Job: close a lock's key slot from behind whenever the key is out, and swing aside when the key is pushed in. Take the hinge pin's axis as datum; the pin is 1 mm in diameter and runs parallel to the slot.

The cover's flat inner face is 0.9 mm in front of the axis. The slot is 2.5 mm wide, centred 2.1 mm to the left, and 11.2 mm long. A dish pressed into the cover bulges 0.6 mm inward along the slot's left edge; it is 7.6 mm long, and its middle is 0.9 mm below the slot's middle. The cavity behind is 11.8 mm long. It reaches 4.1 mm left of the axis, 1.6 mm right and 3.9 mm back. The inserted key's blade comes within 1.0 mm of the axis.

A torsion spring, 3.8 mm long, sits on the middle of the pin and pushes the part shut. Dust is the enemy and the air may be damp. Quantity: 200,000 a year.

The flap has to fold into the narrow space beside the blade, so it is thin: 0.3 mm stainless 304 strip, stamped and bent in one die. At 2.9 x 11.6 mm it laps the slot by 0.2 mm all round. Its free edge is about 3.7 mm from the pin's axis, so it clears the cavity's floor as it swings.

A flat flap would strike the inward bulge of the dish before it closed. Over a width of 7.8 mm the left edge is therefore lanced free and bent in by 45 degrees, so that this lip closes behind the dish. It holds back coarse dirt but doesn't seal, because the dish is curved and the lip is straight: the gap between them is 0.1 mm at the dish's middle and grows to about 0.5 mm at its ends, so fine dust still gets through. With dust as the enemy, that is a miss. The lip must give way to a hollow in the flap's left edge, shaped like the dish but 0.7 mm deep and 7.8 mm long, pressed in the same die and running out by the slot's right edge. Its gap to the dish is 0.7 - 0.6 = 0.1 mm at the middle and less toward the ends, so only the finest dust can still pass.

Two ears, each 2 mm wide, curl 270 degrees round the pin with 0.2 mm of play. They stand 5.6 mm apart, which leaves room for the spring between them.

CAD program (CadQuery, mm):

```python
"""Shutter. About the hinge pin, which lies along y."""

from math import cos, radians, sin, tan
import cadquery as cq

SLOT_W, SLOT_L, SLOT_Y = 2.5, 11.2, 0.9
DISH_L = 7.6
DISH_DEPTH = 0.6
PLAY = 0.2  # added to the pin's diameter and to the dish's length
SHUTTER_T, SHUTTER_LAP, DISH_GAP = 0.3, 0.2, 0.15
EAR_W, EAR_Y, EAR_ANGLE = 2, 3.8, 270
PIN_D = 1
PIN_X = 2.1
SHUTTER_W, SHUTTER_L = SLOT_W + 2 * SHUTTER_LAP, SLOT_L + 2 * SHUTTER_LAP
SHUTTER_BACK = SHUTTER_W / 2 - PIN_X
LIP_W, LIP_L, LIP_R, LIP_ANGLE = DISH_L + PLAY, 1.1, 0.3, 45  # lanced, and bent in to lap behind the dish
LIP_X = DISH_GAP - SLOT_W / 2 - PIN_X + DISH_DEPTH / tan(radians(LIP_ANGLE)) + (LIP_R + SHUTTER_T) * tan(radians(LIP_ANGLE / 2))
EAR_R = (PIN_D + PLAY) / 2

top = EAR_R + SHUTTER_T


def on_arc(x, z, radius, angle):
    """Point on an arc about (x, z), at an angle from +x."""
    return x + radius * cos(radians(angle)), z + radius * sin(radians(angle))


# flat flap, which seats on the cap round the slot
flap = (
    cq.Workplane("XY", origin=(-PIN_X, SLOT_Y, top))
    .rect(SHUTTER_W, SHUTTER_L)
    .extrude(-SHUTTER_T)
    .cut(
        cq.Workplane("XY")
        .box(SLOT_W, LIP_W, SHUTTER_T)
        .translate((LIP_X - SLOT_W / 2, 0, top - SHUTTER_T / 2))
    )
)

# lip, which closes on the dish from behind
bend = (LIP_X, EAR_R - LIP_R)
lip = (
    cq.Workplane("XZ")
    .moveTo(LIP_X, top)
    .threePointArc(
        on_arc(*bend, LIP_R + SHUTTER_T, 90 + LIP_ANGLE / 2),
        on_arc(*bend, LIP_R + SHUTTER_T, 90 + LIP_ANGLE),
    )
    .polarLine(LIP_L, 180 + LIP_ANGLE)
    .polarLine(SHUTTER_T, LIP_ANGLE - 90)
    .lineTo(*on_arc(*bend, LIP_R, 90 + LIP_ANGLE))
    .threePointArc(on_arc(*bend, LIP_R, 90 + LIP_ANGLE / 2), (LIP_X, EAR_R))
    .close()
    .extrude(LIP_W / 2, both=True)
)

# curled ears
ear = (
    cq.Workplane("XZ")
    .moveTo(SHUTTER_BACK, top)
    .lineTo(0, top)
    .threePointArc(on_arc(0, 0, top, 90 - EAR_ANGLE / 2), on_arc(0, 0, top, 90 - EAR_ANGLE))
    .lineTo(*on_arc(0, 0, EAR_R, 90 - EAR_ANGLE))
    .threePointArc(on_arc(0, 0, EAR_R, 90 - EAR_ANGLE / 2), (0, EAR_R))
    .lineTo(SHUTTER_BACK, EAR_R)
    .close()
    .extrude(EAR_W / 2, both=True)
)

result = (
    flap.union(lip)
    .union(ear.translate((0, -EAR_Y, 0)))
    .union(ear.translate((0, EAR_Y, 0)))
)
```
